Two of a quadcopter's four rotors turn clockwise seen from above. This is their propeller.

- Thrust: 2.6 N in hover at about 6,900 rpm, 5.4 N at 10,000 rpm.
- Datum: the motor's flat seat, 7.2 mm across; heights run up from it.
- An M5 left-hand stud, 4 mm across its flats, stands 10 mm high, threaded from 3.5 mm up.
- An aluminium nut joins propeller to stud. Its knurled sleeve, 7.0 mm across and 7 mm long, goes into the hub from above, under a shoulder 9.6 mm across. At least 5 mm of thread must engage.
- Neighbouring rotors stand 246 mm away; keep within 220 mm across.
- Users fit it by hand and will break some.
- -10 to 50 °C, outdoors. 20,000 a year, plus spares.

Hover power falls as the disc grows, so I go to 196 mm, which leaves 50 mm to the next rotor's tips. Glass-filled nylon, injection moulded, gives a stiff blade. At full speed each blade lifts 2.7 N, centred near 70 mm, which bends the root with about 19 MPa; its own 3 g, at 45 mm, pull with 150 N and add 6 MPa. The nylon carries both.

The blade thins from about 2.8 mm at the hub to 1.15 mm at the tip. Its angle falls from 20° near the hub to 5° at the tip. The trailing edge stays 0.5 mm thick so that the melt fills it.

The hub is 11 mm high. Its 6.96 mm seat grips the knurled sleeve, whose end then lies 4 mm above the motor's seat, so 6 mm of stud reaches into the nut. The hole below is round, 5.2 mm, and not keyed to the flats, because propeller and nut spin on together.

CAD program (CadQuery, mm):

```python
"""Propeller CW."""

import math
import cadquery as cq

STUD_D = 5
HUB_R = 6.3
HUB_H = 11
HUB_MID = 5.5
NUT_R = 4.8
SLEEVE_D = 7
SLEEVE_H = 7
LEAD_IN = 0.3
SLEEVE_PRESS = 0.04
BLADE_ROWS = [  # radius, chord, pitch angle, thickness, rise, lead of the chord's middle
    (3.5, 9.5, 24, 3, 0.4, 0), (12, 15, 20, 2.5, 0.8, -0.5), (22, 20, 17.5, 2.1, 0.9, -0.5), (34, 21.5, 16, 1.9, 0.9, -0.5), (50, 21, 15, 1.6, 1.1, -0.3),
    (70, 18, 13, 1.3, 1.7, -0.2), (88, 13.5, 9.5, 1.2, 2.6, -0.2), (96, 11.5, 5, 1.15, 4, -0.3)]
BLADE_NOSE, BLADE_TAIL = 0.25, 0.5  # the parting's land on the round nose, and the thinnest trailing edge that the melt fills
CAMBER, TIP_RAKE = 0.04, 4


def along(rows, x):
    """The row at x, on smooth curves through the rows that never overshoot them."""
    k = min(max(sum(r[0] <= x for r in rows) - 1, 0), len(rows) - 2)
    rate = lambda i, c: (rows[i + 1][c] - rows[i][c]) / (rows[i + 1][0] - rows[i][0])
    def slope(i, c):
        p, q = rate(max(i - 1, 0), c), rate(min(i, len(rows) - 2), c)
        return 2 * p * q / (p + q) if p * q > 0 else 0
    h = rows[k + 1][0] - rows[k][0]
    t = (x - rows[k][0]) / h
    return [(1 + 2 * t) * (1 - t) ** 2 * rows[k][c] + t * (1 - t) ** 2 * h * slope(k, c) + t * t * (3 - 2 * t) * rows[k + 1][c] + t * t * (t - 1) * h * slope(k + 1, c) for c in range(1, len(rows[0]))]


def spline(points):
    return cq.Edge.makeSpline([cq.Vector(*p) for p in points], parameters=list(range(len(points))))


def line(start, end):
    return cq.Edge.makeLine(cq.Vector(*start), cq.Vector(*end))


def blade_line(r, hand, lift):
    """Points across a blade at radius r from trailing to leading edge: lift 1 its top, -1 its underside."""
    chord, angle, thick, rise, lead = along(BLADE_ROWS, r)
    slope, points = math.radians(angle), []
    for k in range(13):
        u = 1 - (1 - k / 12) ** 2  # closer together round the nose
        belly, edge = 4 * u * (1 - u), BLADE_TAIL + (BLADE_NOSE - BLADE_TAIL) * u
        half = (edge + (thick - edge) * math.sqrt(belly)) / 2 / math.cos(slope)
        points.append((
            r + TIP_RAKE * (0.5 - u) * (r / BLADE_ROWS[-1][0]) ** 4,
            hand * (lead + (u - 0.5) * chord * math.cos(slope)),
            HUB_MID + rise + (u - 0.5) * chord * math.sin(slope) + CAMBER * chord * (belly - 0.5) + lift * half,
        ))
    return points


def blade_stations():
    return [BLADE_ROWS[0][0] + (BLADE_ROWS[-1][0] - BLADE_ROWS[0][0]) * k / 16 for k in range(17)]


def hub():
    below, corner, above = cq.Vector(HUB_R, HUB_MID), cq.Vector(HUB_R - 0.15, 8.6), cq.Vector(NUT_R, HUB_H)
    a, b = (below - corner).normalized(), (above - corner).normalized()
    reach = 4 / math.tan(a.getAngle(b) / 2)  # from the corner to the ends of its 4 mm round
    start, end = corner + a * reach, corner + b * reach
    return (
        cq.Workplane("YZ")
        .moveTo(0, 0)
        .lineTo(HUB_R - 0.3, 0)
        .lineTo(HUB_R, HUB_MID)
        .lineTo(start.x, start.y)
        .tangentArcPoint((end.x, end.y), relative=False)
        .lineTo(NUT_R, HUB_H)
        .lineTo(0, HUB_H)
        .close()
        .revolve(360, (0, 0), (0, 1))
    )


def sleeve_room():
    r, floor = (SLEEVE_D - SLEEVE_PRESS) / 2, HUB_H - SLEEVE_H - 0.3
    return (
        cq.Workplane("XZ")
        .polyline([(0, floor), (r, floor), (r, HUB_H - LEAD_IN), (r + LEAD_IN, HUB_H), (0, HUB_H)])
        .close()
        .revolve(360, (0, 0), (0, 1))
    )


def propeller(hand):
    """hand 1 turns anticlockwise seen from above, -1 clockwise."""
    sections = []
    for r in blade_stations():
        top, under = blade_line(r, hand, 1), blade_line(r, hand, -1)[::-1]
        sections.append(cq.Wire.assembleEdges([spline(top), line(top[-1], under[0]), spline(under), line(under[-1], top[0])]))
    blade = cq.Workplane(obj=cq.Solid.makeLoft(sections))
    return (
        hub()
        .union(blade)
        .union(blade.rotate((0, 0, 0), (0, 0, 1), 180))
        .cut(sleeve_room())  # seat of the nut's knurled sleeve
        .cut(cq.Workplane("XY").circle(STUD_D / 2 + 0.1).extrude(HUB_H))  # round, so that it spins onto the shaft
    )


result = propeller(-1)
```
